- Joins a thin gauge pointer to its shaft. Repairers must be able to pull it off.
- Datum: the pointer's front face; plus is towards the viewer.
- Pointer: aluminium, 0.2 mm thick, with a 2.0 mm round hole in an eye 3.0 mm across.
- Shaft: hardened steel, 0.965 mm in diameter. From -1.4 mm to its end at +0.6 mm it tapers to 0.945 mm. It can be backed from behind during fitting.
- Room: the dial lies between -1.0 and -1.6 mm and has a 3.0 mm hole. A fixed plate lies at -4.4 mm and the window at +1.7 mm.
- When the gauge is lifted off suddenly, the pointer's inertia puts an estimated 7 N·mm on the joint. It must not slip, or zero is lost.
- Indoors, with some fine dust.
- Yearly need: 8,000.

Slip on the shaft would shift zero, so grip length decides the shape. The hub is turned in brass C260, which is ductile enough to rivet, and nickelled outside the bore.

The reamed 0.95 mm bore starts freely over the shaft's 0.945 mm end and tightens along the taper. A 1.6 mm pipe behind the pointer makes the bore 2.5 mm long, so its last 0.5 mm sits on the full diameter with 0.015 mm nominal interference. Without the pipe the bore would be 1.1 mm long and end on the taper. Grip is estimated at 20 N·mm or more, still to be tested. The pipe passes the dial's hole with 0.7 mm all round.

A 3.4 mm flange backs the pointer's 3.0 mm eye. Behind it, metal from outside the pipe is riveted out to 2.6 mm, which grips a band 0.3 mm wide round the hole. A 1.8 mm boss ends flush with the shaft.

The part in CadQuery (millimetres):

```python
"""Pointer hub. As riveted over the pointer, which lies under z = 0."""

import cadquery as cq

HUB_D, HUB_BOSS_D = 3.4, 1.8
POINTER_T, POINTER_HOLE = 0.2, 2
HUB_BORE, HUB_FLANGE_T, HUB_H = 0.95, 0.4, 0.6
HUB_RIVET_D = 2.6
HUB_RIVET_H = 0.28
HUB_PIPE_D = 1.6
HUB_PIPE_L = 1.7

# flange and boss
hub = (
    cq.Workplane("XY")
    .circle(HUB_D / 2)
    .extrude(HUB_FLANGE_T)
    .edges(">Z")
    .chamfer(0.2)
    .faces(">Z")
    .workplane()
    .circle(HUB_BOSS_D / 2)
    .extrude(HUB_H - HUB_FLANGE_T)
    .edges(">Z")
    .chamfer(0.1)
)

# seat in the pointer, rivet head and pipe, downwards
hub = (
    hub.faces("<Z")
    .workplane()
    .circle(POINTER_HOLE / 2)
    .extrude(POINTER_T)
    .faces("<Z")
    .workplane()
    .circle(HUB_RIVET_D / 2)
    .extrude(HUB_RIVET_H)
    .faces("<Z")
    .workplane()
    .circle(HUB_PIPE_D / 2)
    .extrude(HUB_PIPE_L - HUB_RIVET_H)
)

result = hub.faces("<Z").workplane().hole(HUB_BORE)
```
